- A tapered valve plug is drawn down into its barrel by a spring under the barrel. This part lies between barrel and spring.
- Datum: the barrel's lower end face, a ring from 7.4 to 12 mm in diameter.
- Plug: a 6 mm threaded tail passes down through the middle, with one flat 2.3 mm from its axis. It turns 90° each way at every use, and sinks up to 1.2 mm over its life.
- Spring: wave type, 8 mm bore, 10.8 mm outside, 30 N; its top may sit up to 1 mm below the datum.
- Below the spring is a nut, 12.8 mm across, on the same tail. Rubbing must never unscrew it.
- Traces of acid and solvent may reach the part; steam at 121 °C.
- 20,000 a year.

If the barrel's friction reached the nut, each turn of the valve could work it loose. So the washer is keyed: its 6.1 mm hole has a flat 2.35 mm from the centre, which follows the plug's flat. Washer, spring and nut then all turn together, and the only rubbing here is between washer and barrel. The 0.05 mm of clearance lets the tail slide down as the plug beds in.

PVDF is hard enough to slide under load and resists acid traces and steam. The spring lies directly beneath the barrel's ring, so the 0.8 mm disc is squeezed and hardly bent: 30 N over 70 mm² is 0.43 MPa. Its 12.8 mm rim matches the nut and covers the whole ring. It is moulded flat and gated on the rim, which keeps the gate mark off both working faces.

CAD program (build123d, mm):

```python
"""Plug washer. Keyed to the plug, so that its rubbing on the barrel cannot undo the nut. Origin on top."""

from build123d import *

GROOVE_FLOOR = 2.3
PLUG_SCREW = 6
WASHER_T = 0.8
PLUG_NUT_D = 12.8

with BuildPart() as washer:
    with BuildSketch():
        Circle(PLUG_NUT_D / 2)
        Circle(PLUG_SCREW / 2 + 0.05, mode=Mode.SUBTRACT)
        with Locations((0, GROOVE_FLOOR + 0.05)):
            Rectangle(PLUG_SCREW, 1, align=(Align.CENTER, Align.MIN))
    extrude(amount=-WASHER_T)

result = washer.part
```
